- Top of a tilting mixer's head: closes the mains housing and carries the controls, for a user at one side, looking across the shaft. 3,000 a year.
- Datum: shaft axis at the housing's outer front face; x back, z up.
- Housing: 174 mm wide, 136.5 mm long, top edge at z -11; front tab 50 mm wide to z 22. M3 side nuts at x 18.5 and 118.5, z -17.5. A 4 mm plate behind the front wall reaches up to z -19, and to z 22 across the tab.
- Cradle: its cheeks, 182 mm apart inside, pass beside the cover's rim and rear screws as the head tilts.
- Shaft, with a 20 mm seal, stays in place while the cover is lowered; 2 mm foam seals the front joint.
- Panel: 94 x 89 mm label; board 90 x 77 mm, 7.8 mm beneath, on five screws; rocker cut-out 19.2 x 13 mm; openings for display (46 x 18 mm), key (17 mm), encoder (7.6 mm) and two lamps (3.6 mm).
- C14 inlet, 27.5 x 31.5 mm, M3 holes 36 mm apart, facing along the tilt axis, across the shaft.
- Drips, ethanol; flame-retardant. Finger pushes of 6 N.

A shell with a sloping panel, bosses and side openings is one moulding in flame-retardant ABS. Walls are 2.5 mm with 1° of draft; the panel is 2 mm under a 0.5 mm recess that protects the label's edge. It slopes at 36° towards the user.

The rim hangs 12 mm below the housing's top edge, so drips run off outside. An arch 24 mm wide, open at the rim, lets the cover pass down over the shaft and its seal. Four ribs rest on the housing. They are 1.2 mm thick at the foot, but 0.5° of draft on each face brings the longest to 2.7 mm at the roof. That is more than the 2.5 mm wall, so sink marks are likely there; a fine texture outside helps to hide them. The front two also hook behind its wall, and their sloped lead-in draws the cover onto the foam. Four countersunk screws hold the sides.

Five bosses carry the board. They stand square to the sloping panel, so their upper sides are flared along the mould's pull, and their 2.3 mm pilot holes are drilled afterwards. The inlet's opening is in the far side wall, which faces along the tilt axis.

The model, in CadQuery:

```python
"""Cover. The origin is on the shaft axis, 28 mm in front of the housing's outer front face; x back, z up, the user at -y."""

import cadquery as cq
from math import radians, tan

BOX_FRONT = 28
BOX_REAR = 164.5
BOX_TOP = -11
BOX_T = 1.5
TAB_TOP = 22
COVER_X, COVER_L, COVER_W, COVER_RIM, COVER_TOP, WALL, DRAFT = 96.5, 145, 180, -23, 79.5, 2.5, 1
SLOPE, CROWN_R, CROWN_H, RIDGE_R, SHOULDER_R, EDGE_R = 36, 330, 4.5, 11, 9, 3
PANEL_AT, PANEL_T, RAMP = (COVER_X, -33, 43.5), 2, 8
COVER_SCREWS, COVER_SCREW_Z = (COVER_X - 50, COVER_X + 50), -17.5
COVER_FRONT = COVER_X - COVER_L / 2
ARCH_W = 24
SEAT_DRAFT = 0.5
RIB_T, RIB_DEPTH, HOOK_Y, HOOK_L, LEDGE_Y = 1.2, 7, 29, 6, 78  # four ribs rest on the housing; the front two hook behind its wall
INLET_AT, INLET_CUT, INLET_PITCH = (135, 30), (27.5, 31.5), 36  # IEC 60320 C14 with fuse drawer, in the far wall: the cord leaves level at every tilt
OVERLAY_W = 94
OVERLAY_H = 89
POCKET = 0.5
DISPLAY_AT = (-10, 13.5)
WINDOW = (45, 17)
WINDOW_R = 0.5
LAMPS_AT, LAMP_HOLE, KEY_AT = [(-31, -6), (-31, -17)], 3.6, (6.5, -9.5)
KEY_HOLE = 17
WINDOW_T, WINDOW_OUTLINE = 0.5, [(-37, 26.5), (-37, -23), (-25, -23), (-25, 1.5), (17, 1.5), (17, 26.5)]  # clear film under the overlay, over display and lamps
WINDOW_OUTWARD = [(-1, 1), (-1, -1), (1, -1), (1, -1), (1, -1), (1, 1)]  # which way each corner of the outline flares
ROCKER_AT = (-22, -34)
ROCKER_CUT = (19.2, 13)
KNOB_AT = (25, -33)
BUSH_D = 7
DISPLAY_CUT = [size + 1 for size in WINDOW]
SINK_D = 6
PANEL_BORES = [(KNOB_AT, BUSH_D + 0.6), (KEY_AT, KEY_HOLE), *[(lamp, LAMP_HOLE) for lamp in LAMPS_AT]]
POST_D = 6
POST_H = 7.8
PILOT_D = 2.3
PILOT_L = 8.5
POSTS = [(-40, 28), (40, 28), (-40, -11), (40, -39), (5, -30)]
BOARD_DEPTH = PANEL_T + POST_H
SLOPED = cq.Location(PANEL_AT, (1, 0, 0), SLOPE)
PANEL = cq.Plane(SLOPED)
FAR_WALL = (INLET_AT[0], COVER_W / 2 - (INLET_AT[1] - COVER_RIM) * tan(radians(DRAFT)), INLET_AT[1])


def rounded(width, height, radius):
    """A rectangle with round corners."""
    return cq.Sketch().rect(width, height).vertices().fillet(radius).reset()


def cover_form(inset):
    """The cover's body, inset from its outer skin: drafted walls, crowned slope and top, a flat for the panel."""
    sink = PANEL_T + POCKET if inset else 0
    form = (
        cq.Workplane("XY", origin=(COVER_X, 0, COVER_RIM))
        .rect(COVER_L - 2 * inset, COVER_W - 2 * inset)
        .extrude(COVER_TOP - COVER_RIM + 5, taper=DRAFT)
    )
    crown = cq.Workplane("XZ").cylinder(3 * COVER_W, CROWN_R - inset).val()
    for centre in (SLOPED * cq.Location((0, 0, CROWN_H - CROWN_R)), cq.Location((COVER_X, 0, COVER_TOP - CROWN_R))):
        form = form.intersect(cq.Workplane(obj=crown.moved(centre)))

    def upper(edge):
        return edge.Center().z > COVER_RIM + 1

    form = form.edges().filter(
        lambda e: upper(e) and abs(e.Center().x - COVER_X) < 20 and abs(e.Center().y) < 70
    ).fillet(RIDGE_R - inset)
    form = form.edges().filter(
        lambda e: upper(e) and abs(e.Center().x - COVER_X) > 60 and abs(e.Center().y) < 70
    ).fillet(SHOULDER_R - inset)
    form = form.edges().filter(lambda e: upper(e) and abs(e.Center().y) > 80).fillet(EDGE_R - 0.8 * inset)

    end = OVERLAY_H / 2 + 1.5 + inset / 4
    flat = (
        cq.Workplane("YZ")
        .polyline([
            (-end, POCKET - sink),
            (end, POCKET - sink),
            (end + 1.5 * RAMP, POCKET - sink + 6),
            (-end - 1.5 * RAMP, POCKET - sink + 6),
        ])
        .close()
        .extrude(COVER_L, both=True)
    )
    return form.cut(cq.Workplane(obj=flat.val().moved(SLOPED)))


def boss():
    """A boss for the board, from its seat up into the panel; its upper side lies along the mould's pull."""
    height = POST_H + 1
    flare, lean = height * tan(radians(DRAFT)), height * tan(radians(SLOPE + DRAFT))
    return (
        cq.Workplane("XY")
        .placeSketch(
            rounded(POST_D, POST_D, 2),
            rounded(POST_D + 2 * flare, POST_D + lean, 2).moved(cq.Location((0, lean / 2, height))),
        )
        .loft(ruled=True)
    )


def rib(x, y, z, depth):
    """An upright rib that thickens towards the top."""
    height = COVER_TOP - COVER_RIM
    growth = 2 * height * tan(radians(SEAT_DRAFT))
    return (
        cq.Workplane("XY", origin=(x, y, z))
        .rect(depth, RIB_T)
        .workplane(offset=height)
        .rect(depth + growth, RIB_T + growth)
        .loft(ruled=True)
    )


def cover_room():
    """The room inside the cover, round its ribs and bosses."""
    inner, back = COVER_FRONT + WALL, BOX_FRONT + BOX_T + 0.1
    # the hooks' lead-in draws the cover onto its gasket
    hook_gap = (
        cq.Workplane("XZ")
        .polyline([
            (0, BOX_TOP),
            (0, BOX_TOP - HOOK_L),
            (back + 1.2, BOX_TOP - HOOK_L),
            (back, BOX_TOP - HOOK_L / 2),
            (back, BOX_TOP),
        ])
        .close()
        .extrude(COVER_W, both=True)
    )
    ribs = (
        rib(inner, -HOOK_Y, BOX_TOP - HOOK_L, 2 * RIB_DEPTH)
        .union(rib(inner, HOOK_Y, BOX_TOP - HOOK_L, 2 * RIB_DEPTH))
        .cut(hook_gap)
        .union(rib(BOX_REAR + 2, -LEDGE_Y, BOX_TOP, RIB_DEPTH + 1))
        .union(rib(BOX_REAR + 2, LEDGE_Y, BOX_TOP, RIB_DEPTH + 1))
    )
    # the gasket's seat has less draft than the wall
    seat = (
        cq.Workplane("XY", origin=(inner - 0.05 + WALL / 2, 0, COVER_RIM))
        .rect(WALL, 2 * (HOOK_Y - 2))
        .extrude(TAB_TOP + 1 - COVER_RIM, taper=SEAT_DRAFT)
    )
    room = cover_form(WALL).union(seat).cut(ribs)
    post = boss().val()
    for x, y in POSTS:
        room = room.cut(cq.Workplane(obj=post.moved(SLOPED * cq.Location((x, y, -BOARD_DEPTH)))))
    return room


def arch(width):
    """Round over the shaft, and open down to the cover's rim."""
    return (
        cq.Workplane("YZ", origin=(COVER_FRONT, 0, 0))
        .moveTo(-width / 2, 0)
        .lineTo(-width / 2 - 1, COVER_RIM)
        .lineTo(width / 2 + 1, COVER_RIM)
        .lineTo(width / 2, 0)
        .threePointArc((0, width / 2), (-width / 2, 0))
        .close()
    )


def panel_holes(window, rocker, bores):
    holes = (
        cq.Sketch()
        .push([DISPLAY_AT])
        .rect(*window)
        .reset()
        .push([ROCKER_AT])
        .rect(*rocker)
        .reset()
        .vertices()
        .fillet(WINDOW_R)
        .reset()
    )
    for place, diameter in bores:
        holes = holes.push([place]).circle(diameter / 2).reset()
    return holes


overlay_depth = POCKET + 0.2
overlay_pocket = (
    cq.Workplane(PANEL)
    .placeSketch(
        rounded(OVERLAY_W + 0.5, OVERLAY_H + 0.5, 2),
        rounded(OVERLAY_W + 0.5 + 2 * overlay_depth, OVERLAY_H + 0.5 + 2 * overlay_depth, 2 + overlay_depth)
        .moved(cq.Location((0, 0, overlay_depth))),
    )
    .loft(ruled=True)
)
window_pocket = (
    cq.Workplane(PANEL)
    .workplane(offset=-WINDOW_T)
    .polyline(WINDOW_OUTLINE)
    .close()
    .workplane(offset=WINDOW_T)
    .polyline([(x + i * WINDOW_T, y + j * WINDOW_T) for (x, y), (i, j) in zip(WINDOW_OUTLINE, WINDOW_OUTWARD)])
    .close()
    .loft(ruled=True)
)
pilots = (
    cq.Workplane(PANEL)
    .workplane(offset=-BOARD_DEPTH)
    .pushPoints(POSTS)
    .circle(PILOT_D / 2)
    .extrude(PILOT_L)
)
inlet = (
    cq.Workplane("XZ", origin=FAR_WALL)
    .rect(*INLET_CUT)
    .extrude(2 * WALL, both=True)
    .edges("|Y")
    .fillet(1)
)
inlet_screws = (
    cq.Workplane("XZ", origin=FAR_WALL)
    .pushPoints([(-INLET_PITCH / 2, 0), (INLET_PITCH / 2, 0)])
    .circle(3.4 / 2)
    .extrude(2 * WALL, both=True)
)

cover = (
    cover_form(0)
    .cut(cover_room())
    .cut(overlay_pocket)
    .cut(window_pocket)
    .cut(cq.Workplane(PANEL).placeSketch(panel_holes(DISPLAY_CUT, ROCKER_CUT, PANEL_BORES)).extrude(-PANEL_T))
    .cut(pilots)
    .cut(arch(ARCH_W).extrude(2 * WALL))
    .cut(inlet)
    .cut(inlet_screws)
)
for side in (-1, 1):  # z points out of the near and the far side
    wall = cq.Plane((0, side * COVER_W / 2, COVER_SCREW_Z), (1, 0, 0), (0, side, 0))
    cover = (
        cover.copyWorkplane(cq.Workplane(wall))
        .pushPoints([(x, 0) for x in COVER_SCREWS])
        .cskHole(3.4, SINK_D, 90, 2 * WALL)
    )

result = cover
```
